Two hands steer a 450 kg robot on castors by this part, at the top of an upright tow pole. At its middle it lies in a round saddle for a 22 mm bar, 25 mm wide, with its axis level and 1,183 mm above the floor. A steel block 35 mm wide is joined to the top of the bar at the same place, so it must be straight there. The hands should sit about 300 mm apart, nearer to the walker than the pole and 1,080 to 1,180 mm above the floor, and must not slide off the ends. A domed plastic plug for 22 × 2.5 mm tube is pressed into each end. Together the hands may twist the pole with 65 N m. It is used indoors, and 60 are made a year.

I bend it from one length of 22 × 2.5 mm tube in S235, which welds readily to saddle and block. From a straight middle of 181 mm each side bends down, and about 80 mm lower and 50 mm nearer to the walker it turns up again. Its end stands 163 mm from the middle and points up, so a hand can't slide off outward. Only about 40 mm of that grip is straight, so the hand also closes round the bend; that is to be tried. Straight grips welded to a crossbar would put two more welds where the hands pull.

All four bends have a 33 mm radius, one and a half diameters, so one bending tool makes the whole bar.

For a twist of 65 N m each half carries about 32 N m at the saddle. The tube's section modulus is 673 mm³, which gives 48 MPa. The bar is powder coated after welding.

CAD program (CadQuery, mm):

```python
"""Handlebar. The origin is the middle of its axis, not the floor; z is up, and the walker stands toward -y."""

import cadquery as cq

BAR_D = 22
BAR_WALL = 2.5
BAR_R = 33
BAR_PATH = [(120, 0, 0), (138, -62, -154), (163, -86, -16)]
BAR_POINTS = [*((-x, y, z) for x, y, z in reversed(BAR_PATH)), *BAR_PATH]

path = cq.Wire.makePolygon([cq.Vector(*p) for p in BAR_POINTS]).fillet(BAR_R)

bar = (
    cq.Workplane(cq.Plane(BAR_POINTS[0], normal=cq.Vector(*BAR_POINTS[1]) - cq.Vector(*BAR_POINTS[0])))
    .circle(BAR_D / 2)
    .circle(BAR_D / 2 - BAR_WALL)
    .sweep(path)
)

result = bar
```
